- This pinion drives the output wheel of a steering servo and takes its own torque from a larger wheel on the same axis.
- Datum: the output wheel's underside, z up.
- Output wheel: 42 teeth, module 0.4, 20 degrees, shift -0.3, z 0 to 3.8, 11 mm away.
- The driving wheel is 2 mm thick and overlaps the output wheel, so it must lie 0.6 mm above it. Its centre may be opened to suit the joint.
- Both turn on a fixed, hardened 2 mm pin, between another gear's end at z -0.05 and a fixed boss at z 6.6.
- At stall: 0.31 N m, 118 N at these teeth and 45 N at the driving wheel, both pushing the same way on the pin.
- 180 rpm at most, reversing, under two turns. Greased once, for life.
- Quantity: 100,000 a year.

The centre distance settles the teeth: 2 x 11 / 0.4 - 42 = 13. A shift of +0.3 matches the wheel and thickens the roots.

At stall the root stress is 118 / (3.8 x 0.4 x 0.35) = 222 MPa, on a tooth that reverses, so the pinion is turned and hobbed from tempered 42CrMo4.

The teeth are 4.4 mm long: 3.8 for the output wheel and 0.6 to hold the driving wheel clear of it. Beyond that shoulder the same teeth are turned down to 5.4 mm over 2.1 mm and press into the driving wheel, 0.02 mm tight a side. Teeth carry the torque, so the joint does not rely on friction. The last 0.1 mm stands out and runs on the boss.

The reamed 2.03 mm bore runs straight on the pin at about 163 / (2 x 6.2) = 13 MPa. Phosphating holds grease there against galling. A 0.2 mm chamfer on the tooth ends helps them slide into mesh.

The part in build123d (millimetres):

```python
"""Third pinion, drawn upside down: z = 0 is the shoulder against the driving wheel, at z 4.4 in the brief, and +z points down along the long teeth."""

import math
from build123d import *

LEAD_IN = 0.3
STAGES = [(0.3, 10, 50), (0.3, 11, 49), (0.3, 12, 48), (0.4, 13, 42)]  # module, pinion, wheel; from the motor on
SHIFT, BACKLASH = 0.3, [0.03, 0.03, 0.015, 0.015]  # pinions +, wheels -; backlash a gear, by stage: 0.9 degrees at the output with all play
PINION_BORE = 2.03
FACE_GAP = 0.6
HUB_OUT = 0.1
WHEEL_FACE, OUTPUT_FACE = {1: 0.9, 2: 1.3, 3: 2}, 3.8
CUP_WEB = 1.6
PINION_FACE = {1: 2.45, 2: 3.1, 3: OUTPUT_FACE + FACE_GAP}
STUB_L = {1: WHEEL_FACE[1] + HUB_OUT, 2: CUP_WEB + HUB_OUT, 3: WHEEL_FACE[3] + HUB_OUT}  # the turned-down teeth that sit in the wheel
STUB_D = {1: 3.5, 2: 3.8, 3: 5.4}
EDGE, TOOTH_EDGE = 0.15, 0.2  # chamfers at the small bores, and where teeth slide into mesh
ON_BASE = (Align.CENTER, Align.CENTER, Align.MIN)


def tip_d(module, teeth, shift):
    return module * (teeth + 2 + 2 * shift)


def root_d(module, teeth, shift):
    return module * (teeth - 2.5 + 2 * shift)


def tooth_form(module, teeth, shift, backlash, tip=None, angle=20, grow=0.0):
    """An involute gear's outline with a tooth on +x; tip cuts the teeth down to that diameter, grow moves the outline outward."""
    alpha, pitch_r = math.radians(angle), module * teeth / 2
    base_r = pitch_r * math.cos(alpha)
    root_r, tip_r = root_d(module, teeth, shift) / 2 + grow, (tip or tip_d(module, teeth, shift)) / 2 + grow
    thickness = module * (math.pi / 2 + 2 * shift * math.tan(alpha)) - backlash + 2 * grow / math.cos(alpha)
    low_r = max(base_r, root_r)

    def involute(a):
        return math.tan(a) - a

    def flank(r, k, side):
        half = thickness / (2 * pitch_r) + involute(alpha) - involute(math.acos(min(base_r / r, 1)))
        turn = 2 * math.pi * k / teeth + side * half
        return r * math.cos(turn), r * math.sin(turn)

    edges, radii = [], (low_r, (low_r + tip_r) / 2, tip_r)
    for k in range(teeth):
        edges += [Edge.make_three_point_arc(*(flank(r, k, side) for r in radii)) for side in (-1, 1)]
        edges += [Edge.make_line(flank(tip_r, k, -1), flank(tip_r, k, 1)), Edge.make_line(flank(root_r, k, 1), flank(root_r, k + 1, -1))]
        if root_r < base_r:
            edges += [Edge.make_line(flank(root_r, k, side), flank(base_r, k, side)) for side in (-1, 1)]
    face = Face(Wire.combine(edges)[0])
    return face if face.normal_at().Z > 0 else -face


def section(points):
    """A closed outline in the xz plane."""
    with BuildSketch(Plane.XZ) as sketch:
        with BuildLine():
            Polyline(*points, close=True)
        make_face()
    return sketch.sketch


def rims(part, z, *diameters):
    """The round edges of these diameters at height z."""
    return [e for e in part.edges().filter_by(GeomType.CIRCLE) if abs(e.arc_center.Z - z) < 0.001 and any(abs(2 * e.radius - d) < 0.015 for d in diameters)]


def edge_break(d, z, size, up=1):
    """The section that a chamfer takes off the rim of diameter d on the face at z, which looks up (1) or down (-1)."""
    return section([(d / 2 - size, z), (d / 2 + size, z), (d / 2 + size, z - up * 2 * size)])


def pinion_form(stage, **cut):
    module, teeth, _ = STAGES[stage]
    return tooth_form(module, teeth, SHIFT, BACKLASH[stage], **cut)


def stub_form(n, grow=0.0):
    return pinion_form(n, tip=STUB_D[n], grow=grow)


n = 3

module, teeth, _ = STAGES[n]
with BuildPart() as gear:
    extrude(pinion_form(n), amount=PINION_FACE[n])
    extrude(stub_form(n), amount=-STUB_L[n])
    with Locations((0, 0, -STUB_L[n])):
        Cylinder(PINION_BORE / 2, STUB_L[n] + PINION_FACE[n], align=ON_BASE, mode=Mode.SUBTRACT)
    chamfer(rims(gear, PINION_FACE[n], PINION_BORE) + rims(gear, -STUB_L[n], PINION_BORE), EDGE)
    revolve(edge_break(tip_d(module, teeth, SHIFT), PINION_FACE[n], TOOTH_EDGE), Axis.Z, mode=Mode.SUBTRACT)
    revolve(edge_break(STUB_D[n], -STUB_L[n], LEAD_IN, up=-1), Axis.Z, mode=Mode.SUBTRACT)

result = gear.part
```
